- Carries clamp-on accessories beside a patient table, on a carriage that doesn't follow the top's lengthwise travel.
- Must accept standard medical clamps: section 25 x 10 mm, with 20 mm free behind it.
- Datum: first thread in the carriage's edge. M6 threads, 25 mm deep, at 0, 360, 720 and 1,080 mm. The edge is 20 mm high and runs from -35 to 1,155 mm.
- Clamps slide along the front, so nothing may stand proud of it.
- Design load: 100 N hung 150 mm out, anywhere between the threads.
- Blood, saline and daily disinfectant.
- 300 a year: one on each side of 150 tables.

The clamp standard fixes the section, so drawn 25 x 10 mm flat bar needs no milling to size, only its sharp edges rounded. I choose 304 stainless steel. Clamps would soon scratch through a coating, and bare polished steel stands the disinfectant.

The bar is sawn to 1,165 mm. It starts level with the carriage's end and runs 50 mm past the last thread. Four holes are countersunk for M6 screws, so the heads lie flush and clamps slide over them. The screws pass through 20 mm spacers, which give the clamps their room.

Midway between two screws, 100 N bends the bar with 100 x 360 / 4 = 9 Nm. On edge, its section modulus is 10 x 25² / 6 = 1,042 mm³, so the stress is 9 MPa. Its 15 Nm of tipping, on one screw's 16 mm spacer, pulls with 1.9 kN, which M6 bears. The long edges have a 1 mm radius for hands and gloves. The edges of the sawn ends have the same radius: left sharp, they could cut both.

The model, in build123d:

```python
"""Low rail. Its back lies on y = 0, its front faces -y, and z = 0 is its middle height.

The datum, the first thread in the carriage's edge, lies at x = -970, y = 20.
"""

import math
from build123d import *

UP, DOWN, HEAD, FOOT, FAR, NEAR = (Vector(v) for v in ((0, 0, 1), (0, 0, -1), (1, 0, 0), (-1, 0, 0), (0, 1, 0), (0, -1, 0)))


def grid(us, vs):
    return [(u, v) for u in us for v in vs]


def both(half, middle=0):
    return middle - half, middle + half


CLEAR = {3: 3.4, 4: 4.5, 5: 5.5, 6: 6.6, 8: 9, 10: 11, 12: 13.5, 16: 17.5, 20: 22}  # ISO 273, medium
SINK_R = 1.12  # ISO 10642: the head's radius, in thread diameters
ACCESSORY_RAIL = (10, 25)  # standard medical rail, 25 x 10
LOW_RAIL_X, LOW_RAIL_SCREWS = (-1005, 160), (-970, -610, -250, 110)


def plane(axis, level):
    """The sketch plane across an axis: its coordinates are (y, z), (x, z) or (x, y)."""
    return {"x": Plane.YZ.offset(level), "y": Plane.XZ.offset(-level), "z": Plane.XY.offset(level)}[axis]


def on(axis, level, spots):
    return [plane(axis, level).from_local_coords(Vector(*spot)) for spot in spots]


def at(point, way=UP, x_dir=None):
    """A place whose z points along way."""
    way = Vector(way).normalized()
    return Plane(Vector(point), x_dir or (HEAD - way * way.X if abs(way.X) < 0.9 else FAR - way * way.Y), way).location


def path(corners, closed=True):
    """Edges through corners (u, v) or (u, v, radius)."""
    points, edges, last = [Vector(*c[:2]) for c in corners], [], None
    for k, (corner, p) in enumerate(zip(corners, points)):
        start = end = p
        if len(corner) > 2 and corner[2]:
            a, b = (points[k - 1] - p).normalized(), (points[(k + 1) % len(points)] - p).normalized()
            half = math.radians(a.get_angle(b)) / 2
            start, end = p + a * (corner[2] / math.tan(half)), p + b * (corner[2] / math.tan(half))
        if last is None:
            first = start
        elif (start - last).length > 1e-6:
            edges.append(Edge.make_line(last, start))
        if start is not end:
            edges.append(Edge.make_three_point_arc(start, p + (a + b).normalized() * (corner[2] / math.sin(half) - corner[2]), end))
        last = end
    return edges + [Edge.make_line(last, first)] * (closed and (first - last).length > 1e-6)


def face_of(edges):
    face = Face(Wire(edges))
    return face if face.normal_at().Z > 0 else -face


def poly(corners):
    return face_of(path(corners))


def rect(us, vs, radius=0):
    return poly([(us[0], vs[0], radius), (us[1], vs[0], radius), (us[1], vs[1], radius), (us[0], vs[1], radius)])


def prism(face, axis, span, draft=0, mode=Mode.ADD):
    """Extrudes a sketch from span[0] to span[1] along an axis; draft narrows it on the way."""
    way = {"x": HEAD, "y": FAR, "z": UP}[axis] * math.copysign(1, span[1] - span[0])
    face = plane(axis, span[0]) * face.face()
    return extrude(face if face.normal_at().dot(way) > 0 else -face, abs(span[1] - span[0]), way, taper=draft, mode=mode)


def countersink(points, way, screw, through):
    with Locations(*[at(p, -way) for p in points]):
        CounterSinkHole(CLEAR[screw] / 2, SINK_R * screw + 0.05, through, 90)


span = LOW_RAIL_X
screws = LOW_RAIL_SCREWS
d = 6

thick, height = ACCESSORY_RAIL
with BuildPart() as rail:
    prism(rect((-thick, 0), both(height / 2)), "x", span)
    fillet(rail.edges(), 1)  # the long edges and those of the sawn ends, for hands and gloves
    countersink(on("y", -thick, grid(screws, [0])), FAR, d, thick)

result = rail.part
```
